The alternator of a generating set has a round steel barrel that must stand on a flat base plate. Two of these parts, side by side, join them.

- Barrel: 620 mm outside, 12 mm wall before it is bored, axis level and 324 mm above the base plate's top.
- Base plate: 650 mm across the axis and 150 mm along it. The parts stand 55 mm either side of its middle line.
- Two M20 bolts pass through the plate on that middle line, 290 mm either side of the axis. A socket must reach them.
- The alternator's 1,200 kg puts 5.9 kN on each part. Road transport adds 1 g along the axis.
- The barrel's bores are machined after all welding, and must stay true in service.
- 800 a year.

Each saddle is one flat piece of 12 mm mild steel, laser-cut. A cast or folded cradle would do no more.

Its upper edge is an arc of 310 mm radius that fits the barrel. The plate rises to 195 mm below the axis, so it holds the barrel over about 102° and gives 550 mm of weld on each face. That spreads the load round the shell and doesn't dent it at the bottom.

Under the barrel only 14 mm of plate is left. This keeps the joint short and stiff when transport pushes along the axis, the plate's weak direction.

The plate is 500 mm wide and ends 40 mm short of the bolts' centres. On its base, 5,900 N / (500 x 12) is 1 N/mm², so strength doesn't set the thickness. I match the barrel's 12 mm wall, so that both sides of the weld heat alike.

CAD program (CadQuery, mm):

```python
"""Barrel saddle."""

import cadquery as cq

AXIS_H = 340
MOUNT_T = 16
BARREL_R = 310
SADDLE_T = 12
SADDLE_HALF = 250
SADDLE_TOP = -195

saddle = (
    cq.Workplane("YZ")
    .moveTo(0, (MOUNT_T - AXIS_H + SADDLE_TOP) / 2)
    .rect(2 * SADDLE_HALF, SADDLE_TOP - (MOUNT_T - AXIS_H))
    .extrude(SADDLE_T / 2, both=True)
    .cut(cq.Workplane("YZ").circle(BARREL_R).extrude(SADDLE_T, both=True))
)

result = saddle
```
